- Raised cover along the top of a toy quadcopter. It closes the opening over the circuit board, keeps the power button in and carries a name pad.
- Datum: craft's centre on the ground, nose to -y, z up, mm.
- Upper shell: recess 19 wide, from y = -23.5 back to a notch 6.3 wide that starts at y = 21 and is open to the tail. The tail lamp shines out of the notch, under the cover's tip. Seat at z = 17.7, ledge underside at 16.6. Locating holes of 1.4 at (5, -20.4), (-6.4, -14.5) and (0, 15.3). Slots 2.8 wide at (±9, 2.3) and (-1.6, -20.4).
- Button at (-3.7, -9.7): 6.4 across, flange 7.5 with its top at z = 18.3, which needs 0.3 of lift. Its key, 1.2 wide, points to the tail.
- Pressure sensor at (3.4, 6.8), top at z = 15.75. Foam 4 x 4 x 3.5 must be squeezed about 0.6 on it.
- Folded propellers pass over it above z = 21.2 ahead of y = -12 and behind y = 12.
- No fastener may show from above. 200,000 a year.

With no fastener allowed in view, the cover snaps in. It is injection-moulded ABS with 1.1 mm walls, 1.55 mm under the name pad, drawn straight up.

The top would sink over a thick place, so three are cored from below. A tail left solid behind y = 17.5 would be about 2.4 mm thick; the hollow runs on to y = 22.5 inside 1.1 mm walls, and its end is raked like the tip. A solid seat for the foam would make up to 2 mm; it is a frame and cross of 0.6 mm ribs. A boss 2.2 mm across on the rear peg would make 2.6 mm; the peg runs up to the top wall at its own 1.25 mm. The front pegs stand under a lower roof and keep such bosses, which make 1.9 mm; a faint sink may show over them.

Three pegs of 1.25 mm locate it in the 1.4 mm holes. Three hooks, 2.4 mm wide, catch under the ledge with 0.15 mm of play. Their barbs stand outside the cover's outline, so the cavity can step down onto them and the mould needs no slide. The hooks are short; the arch of the cover gives as they go in.

A collar round the button's hole ends at z = 18.6, which leaves the flange its 0.3 mm. Two ribs beside the key stop the button turning.

The seat's ribs all end at z = 18.65, which leaves 2.9 mm for the 3.5 mm foam over the sensor, a squeeze of 0.6.

The name pad stands 0.45 mm above the surface around it, inside a shallow groove, and stays under the folded propellers.

The part in CadQuery (millimetres):

```python
"""Spine."""

import math
import cadquery as cq

WALL = 1.1
DRAFT = 2
RIB_DRAFT = 0.6
PLAY, PEG_PLAY = 0.1, 0.15  # on a loose fit; on the diameter of a locating peg
PEG_D = 1.4
DECK = 17
ROOF = [(-28, 17.4, 7.6, 17.25, 10.3), (-21, 18.4, 8.2, 17.9, 11), (-14, 19.2, 9, 18.4, 12.4), (-7, 19.7, 9.4, 18.6, 14),
        (0, 19.9, 9.4, 18.7, 14.5), (7, 19.8, 8.9, 18.7, 14), (14, 19.5, 7.2, 18.7, 12.4), (21, 19, 4.6, 18.7, 10),
        (28, 18.4, 2.6, 18.3, 7.5)]
FAR = 32  # beyond every shell
SPINE_PLAN = [(4.3, -19.6, 3.9), (-58.5, -6, 68), (0, 24.2, 2.3), (58.5, -6, 68), (-6.8, -14.2, 2.3)]
PAD_PLAN = [(3.8, -18.8, 3.2), (-50.1, -7.5, 58), (4.3, -4.4, 3.6), (3.3, -3.2, 2.9), (-14.5, -11, -16)]
SPINE_SEAT, SPINE_RISE, SPINE_GAP, SPINE_END, SPINE_DRAFT, SPINE_EDGE = 17.7, 0.9, 0.35, 23.7, 8, 0.5
SPINE_ROOM_END = 22.5  # leaves the raked tail a wall of 1.1
PAD_RISE, PAD_GROOVE, PAD_GROOVE_DEPTH = 1.35, 0.35, 0.25
BROW_FACET = [((-8, -15.8, 18.4), (-7.2, -14.5, 19.9)), ((-0.3, -21, 18.35), (0.5, -19.7, 19.85))]
FLANK_FACET = [(-1, 9.2, 19.4, 8.4, 20.2), (4, 8.35, 18.4, 6.8, 20.1), (9, 7.3, 18, 5, 20.35), (14, 5.95, 18, 3.65, 20.25), (19, 4.1, 18, 2.4, 19.9),
               (24, 2.3, 18.2, 1.35, 19.6)]
SPINE_PEGS, PEG_END = [(5, -20.4), (-6.4, -14.5), (0, 15.3)], SPINE_SEAT - WALL
PEG_BOSSES = (2.2, 2.2, PEG_D - PEG_PLAY)  # the rear peg stands bare: under the high ridge a boss would sink the top
SPINE_HOOKS = [(9, 2.3, 7), (-9, 2.3, 173), (-1.6, -20.4, -123.4)]
HOOK_WIDTH, HOOK_THICKNESS, HOOK_END, HOOK_BARB, HOOK_PLAY = 2.4, 0.95, 15.5, 0.35, 0.15
FOAM_SEAT, FOAM_RIB = 18.65, 0.6  # ribs under the spine carry the barometer's foam: height of their ends, and width
BUTTON_AT = (-3.7, -9.7)
BUTTON_D = 6.4
BUTTON_DISH_D = 7.8
BUTTON_FLANGE_D, BUTTON_FLANGE, BUTTON_FLANGE_TOP = 7.5, 0.9, 18.3
BUTTON_KEY = 1.2
BUTTON_PLAY = 0.3
TAIL_TIP_RAKE = 18
FOAM_AT = (2.8, 6.8)
FOAM_SIZE = (4, 4, 3.5)
FOAM_CORNER = 0.8


def lean(height, angle=DRAFT):
    return abs(height) * math.tan(math.radians(angle))


def plan(circles, z, inset=0.0, least=0.3):
    """Arcs joined by their tangents, drawn in by inset. A corner that would vanish keeps the least radius and moves inward."""
    def normal(a, b):
        dx, dy = b[0] - a[0], b[1] - a[1]
        return math.atan2(dy, dx) - math.acos((a[2] - b[2]) / math.hypot(dx, dy))

    normals = [normal(a, b) for a, b in zip(circles, [*circles[1:], circles[0]])]
    arcs = []
    for (x, y, radius), before, after in zip(circles, [normals[-1], *normals], normals):
        way = math.copysign(1, radius)
        turn = (way * (after - before)) % (2 * math.pi)
        middle, r = before + way * turn / 2, radius - inset
        if radius > 0 and r < least:
            shift = (least - r) / math.cos(turn / 2)
            x, y, r = x - shift * math.cos(middle), y - shift * math.sin(middle), least
        arcs.append([cq.Vector(x + r * math.cos(a), y + r * math.sin(a), z) for a in (before, middle, after)])
    edges = []
    for arc, following in zip(arcs, [*arcs[1:], arcs[0]]):
        edges += [cq.Edge.makeThreePointArc(*arc), cq.Edge.makeLine(arc[2], following[0])]
    return cq.Wire.assembleEdges(edges)


def polygon(points):
    return cq.Wire.makePolygon([cq.Vector(*p) for p in points], close=True)


def loft(sections, ruled=True):
    return cq.Workplane(obj=cq.Solid.makeLoft(sections, ruled))


def oblong(x0, x1, y0, y1, z, inset=0.0, r=0.0):
    x0, x1, y0, y1 = min(x0, x1), max(x0, x1), min(y0, y1), max(y0, y1)
    if r:
        return plan([(x1 - r, y0 + r, r), (x1 - r, y1 - r, r), (x0 + r, y1 - r, r), (x0 + r, y0 + r, r)], z, inset, 0.1)
    return polygon([(x0 + inset, y0 + inset, z), (x1 - inset, y0 + inset, z), (x1 - inset, y1 - inset, z), (x0 + inset, y1 - inset, z)])


def block(x0, x1, y0, y1, root, tip, draft=RIB_DRAFT, r=0.0):
    """A drafted block that narrows from the height root to the height tip."""
    return loft([oblong(x0, x1, y0, y1, root, 0, r), oblong(x0, x1, y0, y1, tip, lean(tip - root, draft), r)])


def pin(d, root, tip, at=(0, 0), draft=RIB_DRAFT):
    """A drafted pin of diameter d at its root."""
    return (
        cq.Workplane("XY", origin=(*at, root))
        .circle(d / 2)
        .workplane(offset=tip - root)
        .circle(d / 2 - lean(tip - root, draft))
        .loft(ruled=True)
    )


def plans(circles, levels, inset=0.0):
    """One plan at each level (height, step inward)."""
    return [plan(circles, z, step + inset) for z, step in levels]


def roof(rise=0.0):
    """All that lies under the crowned roof, raised by rise."""
    sections = []
    for y, crown, half, shoulder, foot in ROOF:
        def at(x, z):
            return cq.Vector(x, y, z + rise)
        run, slope = (foot - half) / 3, 2 * (crown - shoulder) / half
        blend = [(half, shoulder), (half + run, shoulder - slope * run), (foot - run, DECK), (foot, DECK)]
        base = [at(foot, DECK), at(FAR, DECK), at(FAR, 0), at(-FAR, 0), at(-FAR, DECK), at(-foot, DECK)]
        sections.append(cq.Wire.assembleEdges([
            cq.Edge.makeBezier([at(-half, shoulder), at(0, 2 * crown - shoulder), at(half, shoulder)]),
            cq.Edge.makeBezier([at(x, z) for x, z in blend]),
            *[cq.Edge.makeLine(a, b) for a, b in zip(base, base[1:])],
            cq.Edge.makeBezier([at(-x, z) for x, z in reversed(blend)])]))
    return loft(sections, ruled=False)


def spine_body(wall=0.0):
    """The spine before its facets are cut, or the room inside a wall of that thickness."""
    root = SPINE_SEAT - wall
    levels = [(root, -lean(wall, SPINE_DRAFT)), (21.5, lean(21.5 - SPINE_SEAT, SPINE_DRAFT))]
    body = loft(plans(SPINE_PLAN, levels, SPINE_GAP + wall)).intersect(roof(SPINE_RISE - wall))
    if not wall:
        faces = body.faces().vals()
        body = (
            body.edges()
            .filter(lambda e: e.BoundingBox().zmin > SPINE_SEAT + 0.5 and rim_of(e, faces))
            .chamfer(SPINE_EDGE)
        )
    return body


def rim_of(edge, faces):
    """Whether the edge lies between a steep side and the top."""
    point = edge.positionAt(0.5)
    ups = [f.normalAt(point).z for f in faces if any(edge.isSame(e) for e in f.Edges())]
    return min(ups) < 0.3 < max(ups)


def behind_tail(y):
    """All that lies behind the raked tip of the tail, which crosses the seat at y."""
    rake = cq.Plane(origin=(0, y, SPINE_SEAT), xDir=(1, 0, 0), normal=(0, 1, lean(1, TAIL_TIP_RAKE)))
    return cq.Workplane(rake).rect(2 * FAR, 2 * FAR).extrude(FAR)


def brow_facet():
    """What the brow's facet takes off the spine."""
    return loft([polygon([low, high, (*high[:2], 22), (*low[:2], 22)]) for low, high in BROW_FACET])


def flank_facets(wall=0.0):
    """What the two deep facets take off the spine, or off the room inside a wall of that thickness."""
    sections = []
    for y, foot_x, foot_z, ridge_x, ridge_z in FLANK_FACET:
        up = cq.Vector(ridge_x - foot_x, 0, ridge_z - foot_z).normalized()
        inward = cq.Vector(-up.z, 0, up.x) * wall
        low = cq.Vector(foot_x, y, foot_z) + inward - up * (1 + wall)
        high = cq.Vector(ridge_x, y, ridge_z) + inward + up * 0.5
        sections.append(polygon([low.toTuple(), high.toTuple(), (high.x, y, 22), (low.x, y, 22)]))
    return loft(sections, ruled=False).mirror("YZ", union=True)


def spine_hook():
    """It hangs from the rim; its barb stands outside the spine's outline, so that the mould needs no slide. The arch of the spine gives as it goes in"""
    face, catch = -SPINE_GAP - 0.05, PEG_END - HOOK_PLAY
    side = [(face, SPINE_SEAT + 0.2), (face, catch), (HOOK_BARB, catch), (HOOK_BARB, catch - 0.3), (face, HOOK_END), (face - HOOK_THICKNESS, HOOK_END),
            (face - HOOK_THICKNESS, SPINE_SEAT + 0.2)]
    return cq.Workplane("XZ").polyline(side).close().extrude(HOOK_WIDTH / 2, both=True)


def foam_seat():
    """A frame and cross of ribs, too thin to sink the top."""
    (u, v), half = FOAM_AT, FOAM_SIZE[0] / 2 + PLAY
    near, far = FOAM_RIB / 2, half - FOAM_RIB
    seat = block(u - half, u + half, v - half, v + half, FOAM_SEAT, 21, -DRAFT, FOAM_CORNER)
    for sx in (-1, 1):
        for sy in (-1, 1):
            seat = seat.cut(block(u + sx * near, u + sx * far, v + sy * near, v + sy * far, FOAM_SEAT, 21))
    return seat


def spine_room():
    """The room under the spine, less the roots of its pegs, the foam's seat and the button's collar with its keyway."""
    x, y = BUTTON_AT
    room = spine_body(WALL).cut(behind_tail(SPINE_ROOM_END)).cut(flank_facets(WALL))
    for at, d in zip(SPINE_PEGS, PEG_BOSSES):
        room = room.cut(pin(d, SPINE_SEAT, 21, at, -1))
    room = room.cut(foam_seat())
    room = room.cut(pin(BUTTON_DISH_D + 0.8, BUTTON_FLANGE_TOP + BUTTON_PLAY, 21, BUTTON_AT, -1))
    for side in (-1, 1):
        near = x + side * (BUTTON_KEY / 2 + 0.15)
        start = y + BUTTON_FLANGE_D / 2 + 0.15
        room = room.cut(block(near, near + side * 0.9, start, start + 1.2, BUTTON_FLANGE_TOP - BUTTON_FLANGE, 21, -RIB_DRAFT))
    return room


def button_hole():
    r = BUTTON_D / 2 + 0.2
    section = [(0, SPINE_SEAT), (r, SPINE_SEAT), (r + 0.03, 19.3), (BUTTON_DISH_D / 2, 19.9), (BUTTON_DISH_D / 2 + 0.1, 22), (0, 22)]
    return cq.Workplane("XZ", origin=(*BUTTON_AT, 0)).polyline(section).close().revolve(360, (0, 0, 0), (0, 1, 0))


groove = loft(plans(PAD_PLAN, [(18, -PAD_GROOVE), (22, -PAD_GROOVE - 0.1)])).cut(roof(SPINE_RISE - PAD_GROOVE_DEPTH))
pad = loft(plans(PAD_PLAN, [(18, -0.1), (22, 0.2)])).intersect(roof(PAD_RISE))
pegs = (
    cq.Workplane("XY", origin=(0, 0, PEG_END))
    .pushPoints(SPINE_PEGS)
    .circle((PEG_D - PEG_PLAY) / 2)
    .extrude(SPINE_SEAT - PEG_END)
    .edges("<Z")
    .chamfer(0.25)
)
spine = (
    spine_body()
    .cut(behind_tail(SPINE_END))
    .cut(brow_facet())
    .cut(flank_facets())
    .cut(groove)
    .union(pad)
    .cut(spine_room())
    .union(pegs)
)
for x, y, angle in SPINE_HOOKS:
    spine = spine.union(spine_hook().rotate((0, 0, 0), (0, 0, 1), angle).translate((x, y, 0)))
spine = spine.cut(button_hole())

result = spine
```
